A helicopter's swashplate has to turn in step with the mast, and two folding links drag it round. This is the upper half of a link's lower limb. Its datum is a pivot: a fixed brass bush, 5 mm across, with 10.06 mm between its end faces. A ball joint on the swashplate is centred 26 mm from the pivot, in the middle plane. Its rod end takes up 15 mm of that and has an M3 thread, to be joined by a stud. The limb swings 14 degrees each way. Allow 15 N at the ball, along the pivot's axis. Any slack there, 24 mm from the mast, puts the controls out of phase. The need is 120 a year.

Slack at the ball decides the shape. The load tips the limb on its bush, so a long bearing is what counts. I make it 10 mm wide, which leaves 0.03 mm of end play on each side, and ream the bore to 5.03. The tilt is then 0.03 / 10, or 0.08 mm at the ball 26 mm away, and the end play adds 0.03. A part half as wide would tilt twice as far.

The rod end takes 15 of the 26 mm, so the end face stands 11 mm from the pivot. It has an M3 thread 6 mm deep for the stud, and the core hole stops 1 mm short of the bore. The body is 9 mm round the pivot and tapers to 6 at the end face. It is milled from aluminium, and 15 N hardly loads it.

The part in build123d (millimetres):

```python
"""Knuckle."""

from build123d import *

X = Vector(1, 0, 0)
Z = Vector(0, 0, 1)
DOWN = (Align.CENTER, Align.CENTER, Align.MAX)
PITCH = {2: 0.4, 2.5: 0.45, 3: 0.5, 4: 0.7, 5: 0.8, 6: 1, 8: 1.25}  # ISO 261 coarse
BUSH = (5, 5.3, 7.5, 0.7, 3.1)
KNUCKLE_L = 11
DRIVER_W = 10
DRIVER_PLAY = 0.03


def at(origin, z=Z, x=None):
    return Plane(origin, x_dir=x, z_dir=z).location


def holes(d, depth, points, out=Z):
    """Holes that enter at the points, on a face that looks along out."""
    with Locations(*[at(p, out) for p in points]):
        Cylinder(d / 2, depth, align=DOWN, mode=Mode.SUBTRACT)


def tapped(d, depth, points, out=Z):
    """Blind threads, with the core hole three pitches deeper."""
    holes(d, depth, points, out)
    holes(d - PITCH[d], depth + 3 * PITCH[d], points, out)


with BuildPart() as part:
    with BuildSketch():
        Circle(4.5)
        Polygon((0, -4.5), (KNUCKLE_L, -3), (KNUCKLE_L, 3), (0, 4.5), align=None)
    extrude(amount=DRIVER_W / 2, both=True)
    holes(BUSH[0] + DRIVER_PLAY, DRIVER_W, [(0, 0, DRIVER_W / 2)])
    tapped(3, 6, [(KNUCKLE_L, 0, 0)], X)

result = part.part
```
